The door of an 850 °C furnace may not burn the people who pass it. Its steel skin, and the nuts on it, must stay below 70 °C in a room at 20 °C, however long the furnace runs. This panel is the main insulation, next to the skin.

- It goes in through the door's rim, an opening of 827 x 859, and should cover all of it in one piece.
- Facing bricks 50 thick (0.25 W/m K) leave a depth of 62 between their backs and the skin. Whatever this panel does not fill is packed with board of 0.2 W/m K.
- Two steel rods 5 in diameter cross it to the skin, on the vertical centre line, 132 above and below the middle. Their nuts run about 9 K hotter than the skin.
- The skin gives off about 12 W/m² K.
- One man fits it without help, with the door lying flat.
- Output: 60 doors a year.

With only 62 mm behind the bricks, the main layer needs a very low conductivity. I choose microporous silica board, listed here with the ceramic fibre boards, at about 0.03 W/m K. It is sawn dry, because water ruins its fine pores.

The panel is 50 thick, which leaves 12 for ordinary board. Bricks, board, panel and skin resist with 0.20 + 0.06 + 1.67 + 0.08 = 2.01 m² K/W, so 830/2.01 = 413 W/m² passes. The skin settles 413/12 = 34 K above the room, at 54 °C, and the nuts at about 63 °C. With 40 of panel and 22 of board, the same sum gives 60 and 69 °C, almost no margin. Both are estimates to be measured on the first furnace.

At 826 x 858 it passes the rim with 0.5 on each side and has no joints for heat to leak through. Its 35 litres weigh about 11 kg at 300 kg/m³, which one man can place. The two rod holes are only 5.5, so little hot air can follow the rods.

The part in CadQuery (millimetres):

```python
"""Door microporous panel."""

import cadquery as cq

SIDES = (-1, 1)
CLEAR = {4: 4.5, 5: 5.5, 6: 6.6, 10: 11, 12: 13}  # clearance holes by thread
DOOR_MICRO_T = 50
BORDER_W, BORDER_H = 826, 858
ANCHOR_Z = 132
ANCHOR_ROD_D = 5

width = BORDER_W
height = BORDER_H
t = DOOR_MICRO_T

result = (
    cq.Workplane("XY")
    .box(width, height, t, centered=(True, True, False))
    .faces(">Z")
    .workplane(origin=(0, 0, t))
    .pushPoints([(0, side * ANCHOR_Z) for side in SIDES])
    .hole(CLEAR[ANCHOR_ROD_D])
)
```
